- Holds a vacuum pad at a fixed distance below its carrier plate, on a robot gripper that lifts sacks.
- Gap between the pad's top and the carrier's underside: 25 mm. All four under one carrier must match, or the pad tilts.
- Each stands over an M6 thread in the pad, at 58 mm across and 75 mm along from the pad's centre. An M6 screw comes down through the 10 mm carrier and draws the joint up with about 14 kN.
- The carrier has a cut-out for the hose; its edge runs 17 mm from the spacer's centre.
- Every gram counts against the sack's weight. Dusty air.
- 1,600 a year.

The screw carries the pad's weight; this piece only has to bear the screw's clamping force without shortening. A plain tube does that.

I make it 16 mm outside with a 6.6 mm hole for the M6. The ring area is 167 mm², so 14 kN presses it with 84 MPa, about a third of what 6061-T6 bears. Aluminium keeps it near 11 g; steel would weigh almost three times as much and gain nothing.

The 8 mm radius keeps it 9 mm from the cut-out's edge, so it stands wholly on the carrier. It is also wide enough not to tip while the screw is started.

Turning from bar gives square ends and a repeatable 25 mm length, on which the pad's level depends. Sawn tube would be cheaper, but its ends would need facing anyway. The outer edges have 0.5 mm chamfers, and the piece is left bare.

The part in CadQuery (millimetres):

```python
"""Spacer."""

import cadquery as cq

CLEAR = {3: 3.4, 4: 4.5, 5: 5.5, 6: 6.6, 8: 9, 10: 11, 12: 13.5, 16: 17.5, 20: 22}
D, LONG = 16, 25
EDGE = 0.5

result = (
    cq.Workplane("XY")
    .circle(D / 2)
    .extrude(LONG)
    .faces("<Z or >Z")
    .edges()
    .chamfer(EDGE)
    .cut(cq.Workplane("XY").circle(CLEAR[6] / 2).extrude(LONG))
)
```
